- Three of these gears link a motor's sun gear to a fixed ring gear and drive the carrier between them at a quarter of motor speed.
- Sun: 12 teeth. Ring: 36 teeth, 13.8 mm across its tips. Both are module 0.4 with a 25 degree pressure angle.
- Each planet turns on a hardened 2 m6 pin, 4.8 mm from the sun's axis.
- Datum: the carrier's face. The pin stands out 5.9 mm, and a fixed thrust face lies at 6.2 mm.
- Motor: 0.09 N m stalled, about 30,000 rpm free (to be tested). The planet then turns on its pin at about 22,500 rpm.
- Lubrication: grease, with some oily air passing through.
- The gears are meshed by hand, by sliding them together endways.
- Quantity: 4,500 a year.

The centre distance fixes the tooth count: 2 x 4.8 / 0.4 - 12 = 12 teeth. So few would be undercut at 20 degrees, where the limit is 17; at 25 degrees it is about 11.

Tooth load is small, 90 N mm / (3 x 2.4 mm) = 12.5 N. The pin takes that from both sun and ring, so 25 N, or about 2 MPa on the bore. Wear at 2.4 m/s matters more and needs a test. I hob the gear from nitriding steel, which gets a hard skin and moves little in treatment.

The bore is 2.04 mm, a running fit in grease. It is reamed before nitriding, as it is too small for us to grind. It leaves 0.88 mm of metal under the teeth.

At 6 mm wide, the gear has 0.2 mm of end play. The tooth ends slope back over 0.3 mm, so they slide into mesh easily and only the hub's faces rub. Each tooth is thinned by 0.04 mm for backlash.

The part in FreeCAD (millimetres):

```python
"""Planet. Nitrided all over; its reamed bore runs in grease on a hardened pin."""

import FreeCAD as App
import Part
from FreeCAD import Vector
from math import acos, cos, degrees, pi, radians, sin, tan

EDGE, BREAK = 0.3, 0.15  # chamfers, broken edges
PLAY = 0.04
MODULE, PRESSURE_ANGLE, BACKLASH = 0.4, 25, 0.04
PLANET_TEETH = 12
GEAR_W = 6
PLANET_PIN_D = 2


def half_section(outside):
    points = [(0, outside[0][1])] + outside + [(0, outside[-1][1])]
    corners = [Vector(d / 2, 0, z) for d, z in points]
    return Part.Face(Part.makePolygon(corners + corners[:1]))


def polar(r, angle):
    return Vector(r * cos(radians(angle)), r * sin(radians(angle)), 0)


def flank(teeth, root_d, tip_d, thinning):
    """Three points (radius, angle) of an involute flank, from root or base circle to tip."""
    base_r = MODULE * teeth / 2 * cos(radians(PRESSURE_ANGLE))
    involute = lambda a: tan(a) - a
    half = (pi * MODULE / 2 - thinning) / (MODULE * teeth) + involute(radians(PRESSURE_ANGLE))
    low = max(base_r, root_d / 2)
    return [(r, degrees(half - involute(acos(base_r / r)))) for r in (low, (2 * low + tip_d / 2) / 3, tip_d / 2)]


def toothed(teeth, root_d, tip_d, thinning):
    points = flank(teeth, root_d, tip_d, thinning)
    low, low_angle = points[0]
    pitch = 360 / teeth
    edges = []
    for i in range(teeth):
        middle = i * pitch
        right = [polar(r, middle - a) for r, a in points]
        left = [polar(r, middle + a) for r, a in points]
        root_right = polar(root_d / 2, middle - low_angle)
        root_left = polar(root_d / 2, middle + low_angle)
        next_root = polar(root_d / 2, middle + pitch - low_angle)

        if low > root_d / 2:
            edges.append(Part.LineSegment(root_right, right[0]).toShape())
        edges.append(Part.Arc(*right).toShape())
        edges.append(Part.Arc(right[2], polar(tip_d / 2, middle), left[2]).toShape())
        edges.append(Part.Arc(*left[::-1]).toShape())
        if low > root_d / 2:
            edges.append(Part.LineSegment(left[0], root_left).toShape())
        edges.append(Part.Arc(root_left, polar(root_d / 2, middle + pitch / 2), next_root).toShape())
    return Part.Face(Part.Wire(edges))


def pinion(teeth):
    return toothed(teeth, MODULE * (teeth - 2.5), MODULE * (teeth + 2), BACKLASH)


def pinion_blank(teeth):
    """The teeth's ends slope back from the root: they slide into mesh, and only the hub's faces bear."""
    root_d, tip_d = MODULE * (teeth - 2.5) - BREAK, MODULE * (teeth + 2)
    outer_d = 2 * tip_d - root_d  # the slopes pass the tips at EDGE and run on as far again
    return [(root_d, 0), (outer_d, 2 * EDGE), (outer_d, GEAR_W - 2 * EDGE), (root_d, GEAR_W)]


planet = pinion(PLANET_TEETH).extrude(Vector(0, 0, GEAR_W))
blank = half_section(pinion_blank(PLANET_TEETH)).revolve(Vector(0, 0, 0), Vector(0, 0, 1), 360)
planet = planet.common(blank)
planet = planet.cut(Part.makeCylinder((PLANET_PIN_D + PLAY) / 2, GEAR_W + 2, Vector(0, 0, -1)))

result = planet
Part.show(result)
```
